A motorised reel winder carries its gearbox on a raised seat, and the loaded reel overhangs one side of it. We need the upright for that side. Heights run from the floor. It stands on a closed steel rail, 55 mm wide, whose top is at 130 mm. It meets the flat underside of a 55 mm wide steel beam, which crosses the rail at right angles, at 473 mm. It is centred on both.

The full reel weighs 2,160 N and hangs 234.5 mm outside the post's axis. The uprights on the other side stand 100 mm behind it, so this side carries 2,160 x 334.5 / 100 = 7.2 kN. Let one post bear all of that. Allow also the line's whole peak pull, 1,900 N, sideways at the top, with both ends held square. The shops are dusty, at 5 to 40 °C. Each machine has two, so we need 400 a year.

The post fills a 343 mm gap between two 55 mm steel members, and takes 7.2 kN down and 1,900 N across. I saw it from 55 x 55 x 3 mm square tube in S235. Two square cuts finish the ends, and the steel welds readily to rail and beam.

At 55 mm wide, two of its walls stand on the rail's sides and the other two lie under the beam's sides, so the load passes from wall to wall.

The section has about 611 mm², which gives 7,200 / 611 = 12 MPa of compression. With both ends held, the sideways pull bends it with 1,900 x 343 / 2 = 326 N m, or 33 MPa. Both are far below the 235 MPa yield.

Welding closes both ends, so a 4 mm hole in one wall lets the heated air out. It sits at mid-length, where the sideways bending is nil.

The part in OpenSCAD (millimetres):

```openscad
// Rear post, on the reel's side. Drawn lying along x, with its middle at the origin and the vent toward -z; on the machine it stands upright, from 130 to 473 above the floor.

$fn = 96;

TUBE = 55;
TUBE_WALL = 3;
TUBE_R = 4;
VENT_D = 4;  // lets the air out of each tube while it is welded
POST_L = 343;
length = POST_L;

module rounded_square(size, r) {
    offset(r = r)
        square(size - 2 * r, center = true);
}

module tube() {
    difference() {
        rotate([90, 0, 90])
            linear_extrude(height = length, center = true)
                difference() {
                    rounded_square(TUBE, TUBE_R);
                    rounded_square(TUBE - 2 * TUBE_WALL, TUBE_R - TUBE_WALL);
                }
        translate([0, 0, -TUBE])
            cylinder(h = TUBE, d = VENT_D);
    }
}

tube();
```
